A lithium cell lies in a trough on the floor of a battery toy, right under two motors that get warm.

The part has to hold the cell down when the toy falls off a table, and stand as a wall between cell and motors.

From the cell's axis (x along it, z up):

- cell 18.4 mm across, 67 long, 48 g; a foam pad below pushes it upward
- four posts, 4.8 mm across, end at z 0, at x ±21, y ±14, with pilots for 2.2 mm screws
- motors come down to z 10.8 at their lowest

The cell must be replaceable by a repairer. 100,000 toys a year, one part in each.

Only 1.6 mm is free between the cell's top and the motors, and it has to hold a wall and some air. I make the strap a half shell 1.2 mm thick that follows the cell, which brings its top to 10.4 mm and leaves 0.4 mm.

It is 60 mm long, nearly the whole cell, because it must screen as well as hold. Two narrow bands would hold 48 g just as well but leave the cell open to the motors' heat.

The foam lifts the cell into the half round, so it doesn't rattle if it is slightly under size. A fall then loads the strap over its full length.

On each post lies the end of a flat ear, 6 mm wide and 1.8 mm thick, with a 2.5 mm screw hole. Four screws release the cell. The shape opens straight up and down, so a plain two-part injection mould makes it, in ABS.

The model, in CadQuery:

```python
"""Cell strap. Origin on the cell's axis."""

import math

import cadquery as cq

DRAFT = 0.6  # degrees; the strap's two ends lean by twice this
CLEAR = 2.5
CELL_D = 18.4
STRAP_L, STRAP_T, STRAP_X, STRAP_REACH, STRAP_EAR_W, STRAP_EAR_T = 60, 1.2, 21, 14, 6, 1.8  # one wide strap walls the cell off from the motors

# draft on both ends
top = STRAP_L / 2 - CELL_D * math.tan(math.radians(2 * DRAFT))
envelope = (
    cq.Workplane("XZ")
    .polyline([(-STRAP_L / 2, 0), (STRAP_L / 2, 0), (top, CELL_D), (-top, CELL_D)])
    .close()
    .extrude(CELL_D, both=True)
)

ears = (
    cq.Workplane("XY")
    .pushPoints([(STRAP_X, 0), (-STRAP_X, 0)])
    .slot2D(2 * STRAP_REACH + STRAP_EAR_W, STRAP_EAR_W, 90)
    .extrude(STRAP_EAR_T)
)

cell = cq.Workplane("YZ").circle(CELL_D / 2).extrude(STRAP_L, both=True)

screws = (
    cq.Workplane("XY")
    .rarray(2 * STRAP_X, 2 * STRAP_REACH, 2, 2)
    .circle(CLEAR / 2)
    .extrude(STRAP_EAR_T)
)

strap = (
    cq.Workplane("YZ")
    .circle(CELL_D / 2 + STRAP_T)
    .extrude(STRAP_L / 2, both=True)
    .intersect(envelope)
    .union(ears)
    .cut(cell)
    .cut(screws)
)

result = strap
```
